Design the link in the end stop of a wire bonder's turning head. The head must turn ±200° and no further, or it winds up its flat cable.

- Datum: the turn axis and the top face of the head pulley's rim (76 mm across). The belt runs 1 mm below that face.
- Pulley hub: 54.5 mm diameter, 3 mm high above the rim.
- The pulley carries two shoulder screws, opposite each other on a 65 mm circle: shoulder 4 mm diameter × 2.5 mm, head 7 mm. With the head at 0° they lie square to the direction of the post.
- One fixed post stands 51 mm from the axis, in a polyurethane sleeve of 10 mm diameter that ends 3 mm above the rim.
- Opposite the post, 66.4 mm from the axis, turns a motor pulley with a 16 mm hub.
- A fixed shelf lies 6 mm above the rim.
- Load: 0.7 N m from the stalled motor. Speed: up to 360°/s.
- Quantity: 60 a year.

A nose fixed to the pulley would stop the head at ±169.8°, because nose and sleeve together take up 10.2° on each side (asin 9/51). The ring therefore has lost motion. Its nose meets the post first, and the head runs on until the shoulder screws reach the ends of two slots.

- **Slots:** 4.3 mm wide, with centre arcs of ±29.9°. With the play at their ends the screws travel ±30.2°, which makes up the ±200°.
- **Nose:** 8 mm wide, reaching 55 mm. It meets the sleeve on its straight side, 50.2 mm out, and passes the motor pulley's hub with 3.4 mm to spare.
- **Thickness 2 mm:** the 2.5 mm shoulders leave 0.5 mm of play, so the screw heads can't clamp the ring.
- **Bore 54.8 mm:** runs freely on the hub.

The stalled motor presses with 14 N (0.7 N m / 50.2 mm), about 7 MPa at the nose's root, which has 2 mm radii. The flat outline is laser-cut from stainless sheet, without tooling.

The model, in FreeCAD:

```python
"""Stop ring. Rides on the head pulley until its nose meets the post; the head then runs on to the ends of the slots, so that it turns more than once but can't wind up its flat cable."""

import math
import FreeCAD as App
import Part
from FreeCAD import Vector

SHAFT_D = 50
TURN_RANGE = 200
PULLEY_HUB_D = SHAFT_D + 4.5
STOP_RING_D, STOP_RING_T, STOP_NOSE_W, STOP_NOSE_REACH, STOP_SLOT_CIRCLE = 80, 2, 8, 55, 65  # hard stop of the turn
STOP_POST_Y = -51
STOP_SLEEVE_D = 10
SHOULDER_D = 4
STOP_SLOT_W = 4.3
STOP_NOSE_ANGLE = math.degrees(math.asin((STOP_NOSE_W + STOP_SLEEVE_D) / 2 / -STOP_POST_Y))
LOST_TURN = TURN_RANGE - 180 + STOP_NOSE_ANGLE


def polar(radius, angle):
    return Vector(radius * math.cos(math.radians(angle)), radius * math.sin(math.radians(angle)), 0)


def arc_slot(radius, start, end, width):
    """Face of a round-ended slot along an arc about the origin."""
    inner, outer = radius - width / 2, radius + width / 2
    middle = (start + end) / 2
    start_tip = polar(radius, start) + polar(width / 2, start - 90)
    end_tip = polar(radius, end) + polar(width / 2, end + 90)
    return Part.Face(Part.Wire([
        Part.Arc(polar(outer, start), polar(outer, middle), polar(outer, end)).toShape(),
        Part.Arc(polar(outer, end), end_tip, polar(inner, end)).toShape(),
        Part.Arc(polar(inner, end), polar(inner, middle), polar(inner, start)).toShape(),
        Part.Arc(polar(inner, start), start_tip, polar(outer, start)).toShape(),
    ]))


sweep_angle = LOST_TURN - math.degrees((STOP_SLOT_W - SHOULDER_D) / STOP_SLOT_CIRCLE)

# Disc with its nose
x = STOP_NOSE_W / 2
root_y = math.sqrt((STOP_RING_D / 2) ** 2 - x ** 2)
root_left, root_right = Vector(-x, root_y, 0), Vector(x, root_y, 0)
tip_left, tip_right = Vector(-x, STOP_NOSE_REACH, 0), Vector(x, STOP_NOSE_REACH, 0)
blank = Part.Face(Part.Wire([
    Part.Arc(root_left, Vector(0, -STOP_RING_D / 2, 0), root_right).toShape(),
    Part.LineSegment(root_right, tip_right).toShape(),
    Part.LineSegment(tip_right, tip_left).toShape(),
    Part.LineSegment(tip_left, root_left).toShape(),
]))
ring = blank.extrude(Vector(0, 0, STOP_RING_T))

# Round the nose's tip and root
upright = [e for e in ring.Edges if abs(e.CenterOfMass.z - STOP_RING_T / 2) < 1e-4]
ring = ring.makeFillet(2, upright)

ring = ring.cut(Part.makeCylinder((PULLEY_HUB_D + 0.3) / 2, STOP_RING_T))
for middle in (0, 180):
    slot = arc_slot(STOP_SLOT_CIRCLE / 2, middle - sweep_angle, middle + sweep_angle, STOP_SLOT_W)
    ring = ring.cut(slot.extrude(Vector(0, 0, STOP_RING_T)))

result = ring
Part.show(result)
```
